This cover closes the battery bay in a floor robot's underside and carries the 140 g pack, which foam above presses down with about 1.2 N. Heights are from the floor; x runs to the robot's left and y rearward from the body's centre.

The bay's mouth, at z = 10, runs from x = −45.1 to 27.5 and y = −96.4 to −57.6. A niche for the plug extends it to x = 42.5 ahead of y = −73. The pack rests at z = 12. Screw bosses with 1.8 mm pilots, 8 mm deep, end at z = 14 at (−50.6, −84) and (33, −62.5), each in a recess 8.5 mm wide that opens into the bay. Another panel lies flat against the underside, so nothing may stand below z = 10. The battery must come out only with a screwdriver. Yearly quantity: 100,000.

The cover has to be flush outside and flat inside, so it is a plain 2 mm ABS plate that follows the bay, niche included, with 0.25 mm of play all round.

Two screws hold it, since the battery may not open by hand. They sit on ears outside the bay. The ears are 4 mm thick and reach up to the bosses at z = 14, which leaves 2 mm for a recess that hides the 1.8 mm screw head and 2 mm under the head.

Pack and foam load the plate with 1.4 + 1.2 = 2.6 N. Spread over the 86 mm between the screws, on a width of 38 mm, that bends it by 5 × 2.6 × 86³/(384 × 2,200 × 25) = 0.4 mm at most. That takes the middle below z = 10, so the flat plate drawn here misses that need. The panel against the underside cannot hold it up, since it is only about 1.7 mm thick there and bends too. The mould must bow the plate up by 0.4 mm between the screws, so that pack and foam press it flat. It then needs no ribs, which would take height from the pack.

The mould parts at the outer face and opens straight, with 1° draft on the edges.

The part in build123d (millimetres):

```python
"""Battery cover. Lies flush in the bay's mouth, above the panel on the underside, and carries the pack."""

import math
from build123d import *

WALL = 2.0
DRAFT = 1.0
PLAY = 0.25
SMALL_CLEAR = 2.4
BELLY = 10
FLOOR = BELLY + WALL
PACK_AT = (-8.8, -77)
BAY = (72.6, 38.8)
BAY_NICHE = (42.5, -73)
BAY_SCREWS, BAY_EAR_W, BAY_EAR_TOP = [(-50.6, -84), (33, -62.5)], 8, 14


def circles(places, d):
    """One circle at each place; they stay apart even where they overlap."""
    with BuildSketch() as sketch:
        Circle(d / 2)
    return [Pos(*place) * sketch.face() for place in places]


def outline(corners):
    """A closed outline through corners (x, y) or (x, y, radius)."""
    area = sum(a[0] * b[1] - b[0] * a[1] for a, b in zip(corners, [*corners[1:], corners[0]]))
    with BuildSketch() as sketch:
        Polygon(*[c[:2] for c in corners[::1 if area > 0 else -1]], align=None)
        for x, y, r in (c for c in corners if len(c) > 2 and c[2]):
            fillet(sketch.vertices().sort_by_distance((x, y, 0))[0], r)
    return sketch.face()


def pad(sketches, z0, z1, draft=0, mode=Mode.ADD):
    """Extrudes sketches, drawn at z = 0, from z0 to z1, narrowing by the draft."""
    neutral, solids = Plane((0, 0, z0), z_dir=(0, 0, z1 - z0)), []
    for sketch in sketches if isinstance(sketches, list) else [sketches]:
        solid = extrude(Pos(0, 0, z0) * sketch, abs(z1 - z0), dir=neutral.z_dir, mode=Mode.PRIVATE).solid()
        solids.append(solid.draft([side for side in solid.faces() if abs(side.normal_at().Z) < 0.5], neutral, draft) if draft else solid)
    add(solids, mode=mode)


def pocket(sketches, z0, z1, draft=0):
    pad(sketches, z0, z1, draft, Mode.SUBTRACT)


def bay_plan(grow):
    """The battery's bay, with the niche for its plug."""
    (x, y), r = PACK_AT, 2 + grow
    x0, x1, y0, y1 = x - BAY[0] / 2 - grow, x + BAY[0] / 2 + grow, y - BAY[1] / 2 - grow, y + BAY[1] / 2 + grow
    end, step = BAY_NICHE[0] + grow, BAY_NICHE[1] + grow
    return outline([(x0, y0, r), (end, y0, r), (end, step, r), (x1, step, 3 - grow), (x1, y1, r), (x0, y1, r)])


def bay_ears(grow):
    """The battery cover's two ears, each from the bay's edge round its screw."""
    ears, half = [], BAY_EAR_W / 2 + grow
    for x, y in BAY_SCREWS:
        way = math.copysign(1, x - PACK_AT[0])
        root, tip = PACK_AT[0] + way * (BAY[0] / 2 - 0.8 - grow), x + way * half
        ears.append(outline([(root, y - half), (tip, y - half, half - 0.5), (tip, y + half, half - 0.5), (root, y + half)]))
    return ears


with BuildPart() as cover:
    pad(bay_plan(-PLAY), BELLY, FLOOR, DRAFT)
    pad(bay_ears(0), BELLY, BAY_EAR_TOP, DRAFT)
    pocket(circles(BAY_SCREWS, 4.8), BELLY, FLOOR, DRAFT)
    pocket(circles(BAY_SCREWS, SMALL_CLEAR), BELLY, BAY_EAR_TOP)

result = cover.part
```
